Both bearing housings of a small vertical ball screw need a lid that holds the bearings' outer rings, and one piece should serve both. Each housing has four M3 threads on a 22 mm square about the screw's axis, and its nearest edge is 20 mm from that axis; at the fixed end the outer ring is 22 mm in diameter and stands proud of the housing, at the other it is 19 mm and only needs to be kept in. A locknut's 12 mm collar and inner rings up to 12.5 mm turn in the middle and must stay free. The fixed end's lid takes thrust up to 1,074 N, and 300 lids are used a year.

The hole has to clear the turning 12.5 mm ring and still catch the 19 mm one. At 17.5 mm it leaves 2.5 mm all round the first and overlaps the second by 0.75 mm.

Because the larger ring stands proud, the lid rests on it alone and bends between ring and screws. Drawn to 0.4 N m, four M3 screws press with about 2,700 N, well above the thrust. Half of that acts about 4.7 mm inside the screws' line. On the section through the middle of the hole, 16.5 mm wide and 3.04 thick, that gives 6,300 / 25.4, about 250 MPa. S355 carries this; at half the thickness the stress would be four times as high and beyond its yield.

The outline is a 34 mm square with 4 mm corners, 3 mm inside the housing's edge, with four 3.4 mm holes. It is flat and laser-cut, tumbled so that no burr sits under the ring, and zinc-plated.

CAD program (CadQuery, mm):

```python
"""Z bearing cap."""

import cadquery as cq

THICK = 3.04
CLEAR = {3: 3.4, 4: 4.5, 5: 5.5, 6: 6.6, 8: 9}
CAP, CAP_HOLE, CAP_SCREW = 32, 17.5, 11

result = (
    cq.Workplane("XY")
    .rect(CAP + 2, CAP + 2)
    .extrude(THICK)
    .edges("|Z")
    .fillet(4)
    .cut(cq.Workplane("XY").circle(CAP_HOLE / 2).extrude(THICK))
    .cut(
        cq.Workplane("XY")
        .rarray(2 * CAP_SCREW, 2 * CAP_SCREW, 2, 2)
        .circle(CLEAR[3] / 2)
        .extrude(THICK)
    )
)
```
